Seal for a flat steel lid over an electronics bay that gets hosed down. The lid has open finger holes, and the buttons behind must still work through the seal.

- Datum: middle of the lid. Lid 296 × 172 mm with 14 mm corners; bay opening 250 × 126 mm.
- M6 screws at x = −136, 0, 136 and y = ±75.
- Seven finger holes, 14 mm across: six at y = −47, from x = −86 to 14 in steps of 20, and one at (34, −38).
- Twelve hexagon studs, 5.5 mm across flats, must seat on the lid itself at x = −111, −36, 39 and y = 53, −5, −19, −53. Their M3 threads go right through the lid.
- A battery pack, 40 × 96 mm over its lugs, sits on the lid itself at (86, 0). Its two M3 screws, at y = ±42, also go right through the lid.
- Squeeze available: 0.3 mm.
- 100 a year; it stays with the lid when that comes off.

A frame-shaped seal would leave seven open holes to close separately. I make the seal a full sheet instead: the rim band keeps water out of the joint, and the same rubber stretches over the finger holes as a membrane.

EPDM stands water and weather. At 2 mm it still gives under a fingertip across a 14 mm hole, and a 0.3 mm squeeze is 15% of it. The sheet is cut by laser, so no die is needed, and it is glued to the lid.

The outline follows the lid, which leaves 23 mm of rubber on the rim all round. Six 7 mm holes pass the screws. Twelve more 7 mm holes clear the studs, which are 6.4 mm over their corners, so each one tightens on steel and the boards do not rock on rubber.

A 42 × 98 mm window clears the battery by 1 mm a side. Between one stud's hole and two finger holes only 1.2 mm of glued rubber remains, a weak spot to test.

The sheet does not seal the fourteen M3 threads of the studs and battery screws, because it is cut away round them. They must be set in thread sealant, or water creeps along them into the bay.

The model, in build123d:

```python
"""Bay gasket. It seals the rim, and is the membrane over the buttons."""

import math
from types import SimpleNamespace as Sizes
from build123d import *

X = Vector(1, 0, 0)
Y = Vector(0, 1, 0)


def box(a0, a1, b0, b1, r=0):
    return [(a0, b0, r), (a1, b0, r), (a1, b1, r), (a0, b1, r)]


def spot(axis, level, p=(0, 0)):
    """The point at a level along an axis; across x it is given as (y, z), across y as (x, z), across z as (x, y)."""
    return Vector(*{"x": (level, p[0], p[1]), "y": (p[0], level, p[1]), "z": (p[0], p[1], level)}[axis])


def facing(at, out, toward=None):
    """A place whose z points out."""
    out = Vector(out)
    toward = Vector(toward) if toward is not None else Y if abs(out.X) > 0.9 else X
    return Plane(Vector(at), x_dir=toward - out * toward.dot(out), z_dir=out).location


def corners(points, closed=True):
    """Each corner (a, b, radius) of an outline as one point, or as the start, middle and end of its arc."""
    out = []
    for k, p in enumerate(points):
        c = Vector(*p[:2])
        if len(p) < 3 or not p[2] or not closed and k in (0, len(points) - 1):
            out.append((c,))
            continue
        u, v = ((Vector(*points[i % len(points)][:2]) - c).normalized() for i in (k - 1, k + 1))
        half = math.radians(u.get_angle(v)) / 2
        out.append((c + u * (p[2] / math.tan(half)), c + (u + v).normalized() * (p[2] / math.sin(half) - p[2]), c + v * (p[2] / math.tan(half))))
    return out


def outline(axis, level, points):
    """A face across an axis, from corners with their radii."""
    arcs, edges = [[spot(axis, level, (q.X, q.Y)) for q in c] for c in corners(points)], []
    for arc, following in zip(arcs, arcs[1:] + arcs[:1]):
        if len(arc) == 3:
            edges.append(Edge.make_three_point_arc(*arc))
        if (arc[-1] - following[0]).length > 1e-5:
            edges.append(Edge.make_line(arc[-1], following[0]))
    return Face(Wire(edges))


def slab(axis, points, low, high, edge=0):
    """An outline extruded along an axis, with both rims rounded."""
    with BuildPart() as part:
        extrude(outline(axis, low, points), high - low, dir=spot(axis, 1))
        if edge:
            rims = part.edges().group_by(Axis((0, 0, 0), spot(axis, 1)))
            fillet(rims[0] + rims[-1], edge)
    return part.part


def bar(axis, d, low, high, about=(0, 0)):
    return Solid.make_cylinder(d / 2, high - low, Plane(facing(spot(axis, low, about), spot(axis, 1))))


GASKET = 2
BAY_RIM = (300, 176)
BAY_SCREWS = [(a, b) for a in (-136, 0, 136) for b in (-75, 75)]


def about(points, middle):
    return [(a + middle[0], b + middle[1], *r) for a, b, *r in points]


def bay_outline(size, r, grow=0):
    return box(-size[0] / 2 - grow, size[0] / 2 + grow, -size[1] / 2 - grow, size[1] / 2 + grow, r)


MEASURING = Sizes(size=(160, 68), at=(-36, 24))
RELEASE = Sizes(size=(160, 44), at=(-36, -36))
BATTERY = (86, 0)


def board_holes(board):
    return [(x * (board.size[0] / 2 - 5), y * (board.size[1] / 2 - 5)) for x in (-1, 0, 1) for y in (-1, 1)]


STANDOFFS = [p for board in (MEASURING, RELEASE) for p in about(board_holes(board), board.at)]

with BuildPart() as gasket:
    add(slab("z", bay_outline(BAY_RIM, 14, -2), 0, GASKET))
    add([bar("z", 7, 0, GASKET, p) for p in BAY_SCREWS + STANDOFFS], mode=Mode.SUBTRACT)
    add(slab("z", about(box(-21, 21, -49, 49, 4), BATTERY), 0, GASKET), mode=Mode.SUBTRACT)

result = gasket.part
```
